- One of four upright rods that keep a lifted frame from swaying as its carriage starts and stops; 80 a year.
- Datum: mid-height of the carriage member that holds the rod. The member is a box 150 mm high and 60 mm wide, and a cross pin of 8 mm passes through it at height 0.
- Two plain bushes, bored for 30 mm and each 60 mm long, slide on the rod. Over the whole stroke they sweep from -865 to -313 mm.
- The carriage travels only with the frame raised, when the middle of the bush pair is 389 mm below the member.
- Side load then: 420 N per rod at full drive force, and 223 N more from the four links that carry frame and glass, 6,600 N in all: raised, they lean 27.4 mm in 203 mm.
- Room: 25 mm around the axis. Glass rises to -1,035 mm.
- Runs dry, in a clean room.

Taken as a free cantilever, the rod sees (420 N + 223 N) x 389 mm = 250 N m. At 30 mm diameter its modulus is 2,651 mm³, so the stress is 94 MPa and the rod bends about 1.5 mm. C45 round bar carries that easily. Hard chrome gives the bronze bushes a smooth surface that does not rust without oil.

The rod ends at -870 mm, 5 mm below the lowest bush position, so a bush never runs off the end, and 165 mm remains above the raised glass. At the top it passes right through the member and stands 3 mm proud. Both walls of the box therefore hold it upright, and the single 8 mm cross hole only fixes its height.

It is sawn to 948 mm from ground bar, as chrome copies the surface under it, then chamfered, drilled in a jig and chromed. The 1 mm chamfer is at the lower end, where a sharp edge would scrape the bushes as the rod is pushed down through them. It leaves 4 mm of full diameter below the lowest bush position.

The part in CadQuery (millimetres):

```python
"""Guide rod."""

import cadquery as cq

FRAME_LOW = 2120
FRAME_H = 150
FRAME_MID = FRAME_LOW + FRAME_H / 2
GUIDE_D = 30
GUIDE_LOW = 1325
GUIDE_LEAD_IN = 1


def make_guide_rod():
    """Its lower end goes first through the bushes, and is chamfered before it is chromed."""
    start, end = GUIDE_LOW - FRAME_MID, FRAME_H / 2 + 3
    cross_hole = cq.Workplane("XZ").circle(8 / 2).extrude(GUIDE_D, both=True)
    return (
        cq.Workplane("XY", origin=(0, 0, start))
        .circle(GUIDE_D / 2)
        .extrude(end - start)
        .faces("<Z")
        .edges()
        .chamfer(GUIDE_LEAD_IN)
        .cut(cross_hole)
    )


result = make_guide_rod()
```
